- Clamps a small radar's bracket to a crossbar of a drone's landing gear, from the side opposite the bracket.
- Datum: the bar's axis, with x measured along it from the drone's middle.
- Bar: aluminium tube, 18 mm outside, with 4.5 mm cross-holes at x = 124 and 144.
- Bracket: half-saddle on the far side; its face stops 5 mm short of the axis. Two M4 bolts come from it, through the bar, and end in nuts on this part.
- Load: radar and bracket weigh under 0.2 kg, so a 10 g landing gives 20 N.
- Wet, dirty, outdoors.
- 120 a year.

The bolts already pass through the bar, so the bracket can't turn or slide. The cap only has to spread the nuts' pull over a thin tube and stop rattling. For the radar's 20 N nylon is plenty, and powder printing suits 120 a year without a tool.

The nuts' own pull is the harder load. At the usual 2 N m an M4 nut pulls with about 2 / (0.2 x 0.004) = 2500 N. Its 7 mm face round a 4.5 mm hole bears on only 23 mm², which makes 110 MPa, and printed nylon yields at about 45 MPa. So a bare nut would sink in. Each nut therefore stands on a 9 mm M4 washer, and is tightened to only 0.5 N m beyond the lock nut's own drag: 625 N on 48 mm² is 13 MPa. The bolts would stand 6 mm out of bare nuts, so they have room for the washer's 0.8 mm.

It is a block 36 mm long and 19 mm high, with an 18 mm groove that fits the tube. It begins 4 mm from the axis. With the bracket 5 mm away on the other side, that leaves a 9 mm gap, so the two halves grip the bar and never meet each other.

Behind the tube 3 mm of nylon is left under the washers, with their flat seat 12 mm from the axis. The 4.5 mm holes match those in the bar. They stand 8 mm from each end, where the corners are rounded to 3 mm.

CAD program (build123d, mm):

```python
"""Radar cap. Closes the bracket's saddle round the crossbar"""

from build123d import *

CLEAR = {3: 3.4, 4: 4.5, 5: 5.5, 6: 6.6, 8: 9}  # ISO 273 clearance holes
BAR_D = 18
RADAR_BOLTS = (124, 144)
RADAR_CAP = BAR_D / 2 + 3  # the seat of the nuts: a 9 mm washer under each, and 0.5 N m beyond the lock nut's drag
ACROSS = Plane.XZ  # sketches in x and z, extruded toward -y


def prism(corners, low, high, plane=Plane.XY, mode=Mode.ADD):
    """Extrudes an outline of corners (x, y), or (x, y, radius) where rounded."""
    with BuildSketch(plane.offset(low), mode=Mode.PRIVATE) as outline:
        Polygon(*[c[:2] for c in corners], align=None)
        for x, y, radius in (c for c in corners if len(c) > 2 and c[2]):
            fillet(outline.vertices().sort_by_distance((x, y, 0))[0], radius)
    extrude(outline.sketch, high - low, dir=plane.z_dir, mode=mode)


def slab(x0, x1, y0, y1, low, high, radius=0, plane=Plane.XY, mode=Mode.ADD):
    prism([(x0, y0, radius), (x1, y0, radius), (x1, y1, radius), (x0, y1, radius)], low, high, plane, mode)


def bosses(centres, d, low, high, plane=Plane.XY, mode=Mode.ADD):
    with BuildSketch(plane.offset(low), mode=Mode.PRIVATE) as outline:
        with Locations(*[tuple(c)[:2] for c in centres]):
            Circle(d / 2)
    extrude(outline.sketch, high - low, dir=plane.z_dir, mode=mode)


def holes(centres, d, low, high, plane=Plane.XY):
    bosses(centres, d, low, high, plane, Mode.SUBTRACT)


def bore(d, low, high, plane=Plane.XY):
    holes([(0, 0)], d, low, high, plane)


with BuildPart() as cap:
    slab(RADAR_BOLTS[0] - 8, RADAR_BOLTS[1] + 8, -9.5, 9.5, -RADAR_CAP, -4, 3, ACROSS)
    bore(BAR_D, 100, 160, Plane.YZ)
    holes([(bolt, 0) for bolt in RADAR_BOLTS], CLEAR[4], -RADAR_CAP, 0, ACROSS)

result = cap.part
```
